- A fixed rod is needed across the spring drive of a circuit breaker, as the pivot of three levers.
- Two frame plates hold it. They are 4 mm thick, their inner faces 78 mm apart, with Ø8 seats. Other parts hold the plates together.
- In the middle turns the closing latch, 8 mm wide. On each side of it turns an indicator flag with a hub 34 mm long. Their bores will follow the rod's diameter.
- Worst load: someone forces the charging handle when the spring is already charged, with 250 N at 140 mm. A cam pin at 26 mm radius then presses the latch's foot with 250 x 140/26 = 1.35 kN, 53 mm below the rod. The latch's tip, 64.6 mm above the rod, is held with 1.1 kN in the same direction. The rod takes both at mid-span, 2.45 kN.
- The latch must still turn freely afterwards.
- 2,000 a year; 3,000 operations; greased.

The flags weigh next to nothing; the latch between them sizes this rod. With 2.45 kN in the middle of an 82 mm span, from plate centre to plate centre, the bending moment is 2,450 x 82/4 = 50 N·m.

A plain 8 mm rod, straight through the plates' seats, would see about 1,000 MPa and stay bent. At 12 mm the stress is 300 MPa. That is still too much for mild steel, so the rod is quenched and tempered 42CrMo4, bought as bar. It is ground centreless, which gives the latch and flags a smooth, straight bearing.

Only the ends are turned down, to 7.95 mm, for the seats. There the moment is small: half the load at about 2 mm from the shoulder gives some 50 MPa.

The shoulders stand 0.1 mm inside each plate. They keep the rod in place sideways, so it needs no clips or screws, and the spigots end flush with the plates' outer faces.

CAD program (build123d, mm):

```python
"""Flag rod."""

import math
from functools import cache
from build123d import *

PLATE_X, PLATE_T = 39, 4
PLATE_OUT = PLATE_X + PLATE_T
PIN_PLAY = 0.06
FLAG_ROD_D = 12
FLAG_ROD_JOURNAL = 8


def outline(*corners):
    """A polygon of corners (u, v), or (u, v, radius) where they are rounded."""
    if sum(a[0] * b[1] - b[0] * a[1] for a, b in zip(corners, corners[1:] + corners[:1])) < 0:
        corners = corners[::-1]
    runs = []
    for before, corner, after in zip(corners[-1:] + corners[:-1], corners, corners[1:] + corners[:1]):
        tip, radius = Vector(corner[:2]), corner[2] if len(corner) > 2 else 0
        if radius:
            a, b = (Vector(before[:2]) - tip).normalized(), (Vector(after[:2]) - tip).normalized()
            half = math.acos(a.dot(b)) / 2
            leg = radius / math.tan(half)
            runs.append((tip + a * leg, tip + (a + b).normalized() * (radius / math.sin(half) - radius), tip + b * leg))
        else:
            runs.append((tip,))
    with BuildSketch(mode=Mode.PRIVATE) as sketch:
        with BuildLine():
            for run, following in zip(runs, runs[1:] + runs[:1]):
                if len(run) == 3:
                    ThreePointArc(*run)
                if (following[0] - run[-1]).length > 1e-6:
                    Line(run[-1], following[0])
        make_face()
    return sketch.sketch


def turn(axis, start, *steps, lead=0.4):
    """Revolves steps (diameter, end) about the axis from start on, with a chamfer at both ends."""
    profile, at = [], start
    for diameter, end in steps:
        profile += [(at, diameter / 2), (end, diameter / 2)]
        at = end
    if lead:
        first, last = profile[0][1], profile[-1][1]
        profile = [(start, first - lead), (start + lead, first), *profile[1:-1], (at - lead, last), (at, last - lead)]
    plane, about = {"x": (Plane.XY, Axis.X), "y": (Plane.YZ, Axis.Y), "z": (Plane.ZX, Axis.Z)}[axis]
    revolve(plane * outline((start, 0), *profile, (at, 0)), about)


def cross_shaft(diameter, journal):
    with BuildPart() as piece:
        turn("x", -PLATE_OUT, (journal - 0.05, 0.1 - PLATE_X), (diameter, PLATE_X - 0.1), (journal - 0.05, PLATE_OUT), lead=0.3)
    return piece.part


@cache
def make_flag_rod():
    """It carries both flags, and between them the closing latch, against which the handle can be forced."""
    return cross_shaft(FLAG_ROD_D - PIN_PLAY, FLAG_ROD_JOURNAL)


result = make_flag_rod()
```
